The fixed stage of a forklift mast has two upright rails. This brief covers the left one, 40 a year. x is from the rail's middle, positive toward the truck's body; z is from the ground.

The next stage runs inside it on two rollers, 101.2 in diameter and 28 wide, at z = 122 and 801 when lowered. Both rise 1,820. The rollers' faces run from 22 to 50 mm inside the rail's outer face, and small side rollers run on the web 19 mm in. The rated load tips the stages with 15 kN m, shared by both rails, or 11 kN a roller. Beside each rail a lift cylinder, at x = 115, pushes the stages up with 36 kN. A lift chain, at x = 247, pulls them down with 23 kN; it is anchored to a tie on the rail at z = 2,215.

Ties, a foot and mountings are welded to its back and outer face. It must also take:
- an M16 stop bolt at x = 25, z = 2700, screwed from outside into a bronze pad, 50 across, that lies inside the web and stops the upper roller
- cable clips, M6, x = −10, z = 1520, 1815, 2110, 2405
- a lamp, M6, x = −40, z = 495
- a switch, M5, x = −43 and −19, z = 430

Nothing may stand above z = 2,900. Indoors; the track is greased.

A roller pushes both ways, so the rail has to be a channel that holds it between two flanges. S355 channel is bought in lengths, welds well and only needs sawing, drilling and tapping.

The section is 140 deep with a 19.05 wall. That leaves a track of 101.9, so the roller has 0.7 of play. The flanges are 50 deep and carry practically the roller's whole width. The even wall is a simplification: what is ordered is the mast profile rolled for this roller, which has the same depth and track and about the same weight.

Half of 15 kN m bends one rail. The cylinder pushes 115 mm from the rail's middle and tips the stages the same way, which adds 36 kN × 0.115 m = 4.1 kN m. The chain tips them back by 23 kN × 0.247 m = 5.7 kN m, so each roller carries only 5.9 kN m / 0.679 m = 9 kN. But the chain pulls on the rail's own tie, so below that tie it takes nothing off the rail. The section modulus is about 124 cm³, so the stress is 11.6 kN m / 124 cm³ = 94 MPa. The rest of the strength is kept for side loads and for stiffness at height.

The length follows from the rollers. The lower one starts at 122, so the rail begins at z = 70. The upper one ends at 801 + 1,820 = 2,621, with the stop bolt above it, so the rail ends at 2,725.

The stop bolt's hole is plain, 17.5 wide. All the small holes are tapped through the web.

The part in CadQuery (millimetres):

```python
"""Outer rail left. z is from the ground, but the finished solid's x runs away from the truck's body, against the brief's.
rail_x (the rail's middle), clip_x, tail_lamp and height_switch are measured from the truck's load axle."""

import cadquery as cq

T19 = 19.05
CLEAR = {3: 3.4, 4: 4.5, 5: 5.5, 6: 6.6, 8: 9, 10: 11, 12: 13.5, 16: 17.5, 20: 22, 22: 22.5}  # clearance holes
rail_x, rail_depth, rail_flange, rail_wall = -85, 140, 50, T19  # the inside, where the rollers run, is greased, not painted
rail_low = 70
rail_top = 2725
stop_offset = 25
stop_z = 2700
clip_x = -95
clip_z = (1520, 1815, 2110, 2405)
tail_lamp = (-125, 495)
height_switch = (-123, 430)
switch_screws = [(-5, 0), (19, 0)]


def about(centre, points):
    return [(centre[0] + x, centre[1] + y) for x, y in points]


def channel():
    """A rail stands along z; the outer face of its web is y = 0, and it opens toward +y."""
    half = rail_depth / 2
    inner = half - rail_wall
    return (
        cq.Workplane("XY", origin=(0, 0, rail_low))
        .polyline([
            (half, 0), (half, rail_flange), (inner, rail_flange), (inner, rail_wall),
            (-inner, rail_wall), (-inner, rail_flange), (-half, rail_flange), (-half, 0),
        ])
        .close()
        .extrude(rail_top - rail_low)
    )


def make_outer_rail_right():
    return (
        channel()
        .copyWorkplane(cq.Workplane("XZ"))
        .pushPoints([(stop_offset, stop_z)])
        .hole(CLEAR[16])
        .pushPoints([(clip_x - rail_x, z) for z in clip_z] + [(tail_lamp[0] - rail_x, tail_lamp[1])])
        .hole(6)
    )


result = (
    make_outer_rail_right()
    .copyWorkplane(cq.Workplane("XZ"))
    .pushPoints(about((height_switch[0] - rail_x, height_switch[1]), switch_screws))
    .hole(5)
    .mirror("YZ")
)
```
